- Carries 25 threaded sockets for transfer tubes and brings any one of them before a fixed nozzle.
- Datum: port 1, the right end of the top row, seen from the front.
- Ports: five in the top row, 26.8 mm apart, running left. Two rows of ten lie 26.5 and 53 mm lower, 12.8 mm apart, starting 3.8 mm right of port 1.
- Sockets: M10 x 1, reaching 5 mm behind a head of 12 x 1.5 mm.
- Slide: its face, 110 x 30 mm, is centred 60 mm left and 142 mm below. It has two M5 threads 21 mm to each side and 8 mm down, and 4 mm dowels 21 mm to each side and 8 mm up.
- Room: 7.8 mm between the window's lip and a panel behind.
- Window: with the top row at the nozzle, its upper lip lies 70 mm above port 1. From there the plate can sink 2 mm further.
- The plate moves 119 mm across and 57 mm up with up to 180 N, past a window that fingers can enter.
- The tubes weigh 1 kg. 60 a year.

Ports in line with the nozzle and a plate that is thin and light: that points to aluminium 6061-T6. The outline is laser-cut, then all ports are drilled in one set-up on the mill, so their pitches hold.

At 5 mm the plate is as thick as the sockets are long, so they end flush at the rear. In the 7.8 mm of room this leaves 2.8 mm for the socket heads and the running gaps. Between the M10 holes of the close rows 2.8 mm of metal remain.

The plate measures 193 x 233 mm and reaches down to the slide. Two countersunk M5 screws hold it there without standing proud, and two 4.02 mm holes fit the dowels.

Both upright edges are bevelled at 30 degrees, down to 1 mm at the rim. When the plate moves across, such an edge lifts a finger or tube out of the way; a square one would shear it.

The top edge is square, so it must never show in the window. It lies 76 mm above port 1, and at the bottom of the travel it is still 4 mm higher than the edge of the window's upper lip, so it always stays behind the lip. A plate 12 mm shorter would stand 8 mm below the lip there, and on the way up it could shear a fingertip.

The part in build123d (millimetres):

```python
"""Port plate. Seen from the front, x runs right and y up; port 1 lies at (10, 171), and the front face at z = 0."""

from functools import cache
from math import radians, tan
from build123d import *

HANGING = (Align.CENTER, Align.CENTER, Align.MAX)
OUTLET_U, ROW_PITCH, PORT_PITCH, TOP_PITCH = 171, 26.5, 12.8, 26.8
PORTS = [(10 - k * TOP_PITCH, OUTLET_U) for k in range(5)] + [(13.8 - k * PORT_PITCH, OUTLET_U - row * ROW_PITCH) for row in (1, 2) for k in range(10)]
PORT_PLATE_X = (-118, 75)
PORT_PLATE_U = (14, 247)  # the square top edge stays behind the window's upper lip, even 2 mm down
PORT_T = 5
PORT_THREAD = (10, 1)
PORT_BEVEL = 4
BEVEL_ANGLE = 30
CARRIAGE_X = -50
LIFT_U = 29
LIFT_FIXINGS = [(-21, -8), (21, -8)]
LIFT_DOWELS = [(-21, 8), (21, 8)]
DOWEL = (4, 24)
CLEARANCE = {3: 3.4, 4: 4.5, 5: 5.5, 6: 6.6, 8: 9, 10: 11}
PRESS = 0.02  # by this the dowel holes are wider than the dowels
UP = (0, 0, 1)


def facing(normal, points):
    """Places at these points whose z axis looks along normal."""
    return [Plane(Vector(point), z_dir=normal).location for point in points]


def at_height(z, points, normal=UP):
    return facing(normal, [(x, y, z) for x, y in points])


def drilled(places, diameter, depth):
    with Locations(*places):
        Cylinder(diameter / 2, depth, align=HANGING, mode=Mode.SUBTRACT)


def countersunk(places, size, depth):
    drilled(places, CLEARANCE[size], depth)
    with Locations(*places):
        Cone(size / 2, 1.12 * size, 0.62 * size, align=HANGING, mode=Mode.SUBTRACT)


def slope(angle):
    return tan(radians(angle))


def on_lift(points):
    return [(CARRIAGE_X + x, LIFT_U + u) for x, u in points]


@cache
def make_port_plate():
    with BuildPart() as plate:
        with BuildSketch(), Locations((sum(PORT_PLATE_X) / 2, sum(PORT_PLATE_U) / 2)):
            RectangleRounded(PORT_PLATE_X[1] - PORT_PLATE_X[0], PORT_PLATE_U[1] - PORT_PLATE_U[0], 3)
        extrude(amount=-PORT_T)
        for side, x in zip((-1, 1), PORT_PLATE_X):
            split(bisect_by=Plane((x, 0, -PORT_BEVEL), z_dir=(side * slope(BEVEL_ANGLE), 0, 1)), keep=Keep.BOTTOM)
        drilled(at_height(0, PORTS), PORT_THREAD[0], PORT_T)
        countersunk(at_height(0, on_lift(LIFT_FIXINGS)), 5, PORT_T)
        drilled(at_height(0, on_lift(LIFT_DOWELS)), DOWEL[0] + PRESS, PORT_T)
    return plate.part


result = make_port_plate()
```
